This cuff ties an ankle exoskeleton to the calf; one is made for each of 20 wearers a year, over that wearer's padded cast. From the ankle axis (y forward, z up) the cast is 103 mm wide at the ankle, 129.5 mm wide from z 235 to 312, and reaches 62 mm behind. A metal truss bonded inside carries the 190 N pull and needs steadying: two uprights at about y -6 to 11 from z 14 to 301, and a cross-piece at z 283 to 295 with a lug to 328.5 at the back; through the cuff pass 7.6 mm screw heads at z 20 and 28 on both sides (y 0), a 12 mm washer at the middle of the back (z 322), an M4 screw on the lateral side (y -34, z 297) and the shin shell's two M4 screws on the medial side (y 2, z 208 and 296), whose 5.2 mm nut barrels end 0.2 mm short of the cuff, and the leg enters from the front.

Since the truss takes the pull, the cuff only has to hold it in place and spread it over the padding. Polycarbonate sheet, vacuum-formed over the cast to 0.8 mm, does this, and each wearer's cast is the only forming tool. The section is a U, open at the front, and its sides open by 1.5° so that it slides off the cast.

The rear band runs from z 264 to 332 and covers the cross-piece and its lug. The uprights are wider than the metal inside them, and all corners of the trim line are rounded, because a sharp one would start a crack.

The hinges' and the clutch's screws must clamp metal and not plastic, which would creep. So an 8.4 mm slot on each side lets the hinge screws' heads through to the truss, and a 12.5 mm hole at the back does the same for the washer. The other holes are drilled to clear the M4 screws, on the medial side with room for the nut barrels too.

The model, in CadQuery:

```python
"""Shank frame."""

import math
import cadquery as cq

DRAFT_ANGLE = 1.5  # the shells slide off the positive
DRAFT = math.tan(math.radians(DRAFT_ANGLE))
LEG_EASE = 12  # each turn of a contour is blended over twice this height
HINGE_HALF = 51.5
LATERAL = [(0, HINGE_HALF), (46, HINGE_HALF), (74, 49), (128, 57.5), (182, 58.5), (235, 61), (314, 61), (340, 54)]  # z, half width
MEDIAL = [(0, HINGE_HALF), (46, HINGE_HALF), (85, 50), (135, 50), (185, 58.5), (235, 68.5), (312, 68.5), (340, 58)]
WIDTHS = {-1: LATERAL, 1: MEDIAL}
CALF_BACK = [(0, 62), (308, 62), (351, 52)]  # its top leans in, and so tilts the clutch into the cord's line
CALF_FRONT, CALF_CORNER = 21, 0.39  # the corners' radius as a share of the width
SHANK_WALL = 0.8
UPRIGHT_FOOT, BAND_BOTTOM, BAND_TOP = 12, 264, 332
LATERAL_FRONT = [(-50, BAND_TOP, 40), (13, 312, 18), (13, 235, 200), (14, 150, 200), (13, UPRIGHT_FOOT, 6)]
LATERAL_REAR = [(-17, UPRIGHT_FOOT, 6), (-16, 70, 150), (-10, 130, 150), (-11, 200, 60), (-17, 250, 20), (-42, BAND_BOTTOM, 40)]
MEDIAL_FRONT = [(-30, BAND_TOP, 60), (14, 324, 14), (14, 150, 200), (13, UPRIGHT_FOOT, 6)]
MEDIAL_REAR = [(-20, UPRIGHT_FOOT, 7), (-21, 100, 200), (-28, 200, 100), (-38, 252, 20), (-52, BAND_BOTTOM, 14)]
TRIM_REACH = 95
SHIN_SCREWS = [(2, 208), (2, 296)]  # y, z on the medial side
HEAD_SEAT_D = 8.4
M4_CLEAR = 4.5
UPRIGHT_SCREWS = (20, 28)
MOUNT_HEIGHT, MOUNT_WASHER = 322, (6.4, 12, 1.6)  # the washer passes through the frame, so that the screw clamps metal only
BUCKLE_AT = (-34, 297)
SLEEVES = {4: (5.2, 10, 1.2), 5: (6.2, 12, 1.4)}  # sleeve nuts by thread: barrel, flange, flange's thickness
SLEEVE_HOLES = {size: barrel + 0.2 for size, (barrel, _, _) in SLEEVES.items()}


def contour(rows, at, ease):
    """The value of a table of straight runs whose corners are blended over twice ease."""
    slopes = [(b[1] - a[1]) / (b[0] - a[0]) for a, b in zip(rows, rows[1:])]
    value = rows[0][1] + slopes[0] * (at - rows[0][0])
    for (corner, _), before, after in zip(rows[1:], slopes, slopes[1:]):
        past = at - corner
        value += (after - before) * (max(past, 0) if abs(past) >= ease else (past + ease) ** 2 / (4 * ease))
    return value


def steps(first, last, count):
    return [first + (last - first) * k / count for k in range(count + 1)]


def calf_corner(side, z):
    """Centre and radius of the round between one side of the shank frame and its back."""
    radius = CALF_CORNER * (contour(LATERAL, z, LEG_EASE) + contour(MEDIAL, z, LEG_EASE))
    y = radius - contour(CALF_BACK, z, LEG_EASE)
    x = side * ((contour(WIDTHS[side], z, LEG_EASE) - radius) * math.hypot(1, DRAFT) + DRAFT * y)
    return cq.Vector(x, y, z), radius


def calf(z, turn):
    """The inside of the shank frame: a straight side from turn -30 to 0, a round corner, and a flat back whose middle is at 90."""
    side, turn = (1, turn) if turn < 90 else (-1, 180 - turn)
    centre, radius = calf_corner(side, z)
    arc, flat = radius * math.radians(90 - DRAFT_ANGLE), abs(centre.x - calf_corner(-side, z)[0].x) / 2
    run = max(turn, 0) / 90 * (arc + flat)
    angle = math.radians(DRAFT_ANGLE) + min(run, arc) / radius
    rim = centre + cq.Vector(side * radius * math.cos(angle), -radius * math.sin(angle), 0)
    ahead = (CALF_FRONT - rim.y) * max(-turn, 0) / 30
    return rim + cq.Vector(side * DRAFT, 1, 0) * ahead - cq.Vector(side * max(run - arc, 0), 0, 0)


def outward(level, turn):
    up = calf(level + 0.01, turn) - calf(level - 0.01, turn)
    around = calf(level, turn + 0.01) - calf(level, turn - 0.01)
    return up.normalized().cross(around.normalized()).normalized()


def positive(grown=0.0):
    """The cast of the leg, grown by a layer, lofted through U-shaped sections."""
    levels, turns = steps(0, 342, 38), steps(-30, 210, 24)
    sections = []
    for level in levels:
        points = [calf(level, turn) + outward(level, turn) * grown for turn in turns]
        if level in (levels[0], levels[-1]):
            points = [cq.Vector(p.x, p.y, points[0].z) for p in points]
        curve = cq.Edge.makeSpline(points, parameters=turns)
        sections.append(cq.Wire.assembleEdges([curve, cq.Edge.makeLine(points[-1], points[0])]))
    return cq.Workplane(obj=cq.Solid.makeLoft(sections))


def rounded(corners):
    """A sketch from corners given as x, y and radius."""
    sketch = cq.Sketch().face(cq.Wire.makePolygon([cq.Vector(x, y, 0) for x, y, _ in corners], close=True))
    for x, y, radius in corners:
        if radius:
            sketch = sketch.reset().vertices(cq.selectors.NearestToPointSelector((x, y, 0))).fillet(radius)
    return sketch.reset()


def shank_trim(side):
    """The side view of the shank frame's lateral (-1) or medial (1) half."""
    front, rear = (LATERAL_FRONT, LATERAL_REAR) if side < 0 else (MEDIAL_FRONT, MEDIAL_REAR)
    return rounded([(-TRIM_REACH, BAND_TOP, 0), *front, *rear, (-TRIM_REACH, BAND_BOTTOM, 0)])


def trim_room(side):
    """The room inside the trim lines of one side."""
    return cq.Workplane("YZ").placeSketch(shank_trim(side)).extrude(side * TRIM_REACH)


def turn_at(level, side, value, axis=1):
    """Where a section passes a given y (or x) on one side."""
    low, high = (-40, 90) if side > 0 else (220, 90)
    if axis == 0:
        low, high = 0, 180
    rising = calf(level, high).toTuple()[axis] > calf(level, low).toTuple()[axis]
    for _ in range(30):
        middle = (low + high) / 2
        low, high = (middle, high) if (calf(level, middle).toTuple()[axis] < value) == rising else (low, middle)
    return low


def seat(z, turn):
    """The plane that touches the shell's inside and looks away from the leg."""
    return cq.Plane(origin=calf(z, turn), normal=outward(z, turn))


def drill(plane, diameter, start, end):
    """The tool for a hole along a plane's normal, between two heights."""
    return cq.Workplane(plane).workplane(offset=start).circle(diameter / 2).extrude(end - start)


mount_seat = seat(MOUNT_HEIGHT, turn_at(MOUNT_HEIGHT, 0, 0, axis=0))
buckle_seat = seat(BUCKLE_AT[1], turn_at(BUCKLE_AT[1], -1, BUCKLE_AT[0]))
shin_seats = [seat(z, turn_at(z, 1, y)) for y, z in SHIN_SCREWS]

frame = positive(SHANK_WALL).intersect(trim_room(-1).union(trim_room(1))).cut(positive())
frame = frame.cut(
    cq.Workplane("YZ", origin=(0, 0, sum(UPRIGHT_SCREWS) / 2))
    .slot2D(UPRIGHT_SCREWS[1] - UPRIGHT_SCREWS[0] + HEAD_SEAT_D, HEAD_SEAT_D, 90)
    .extrude(TRIM_REACH, both=True)
)
frame = frame.cut(drill(mount_seat, MOUNT_WASHER[1] + 0.5, -2, SHANK_WALL + 2))
frame = frame.cut(drill(buckle_seat, M4_CLEAR, -2, SHANK_WALL + 2))
for shin_seat in shin_seats:
    frame = frame.cut(drill(shin_seat, SLEEVE_HOLES[4], -2, SHANK_WALL + 2))

result = frame
```
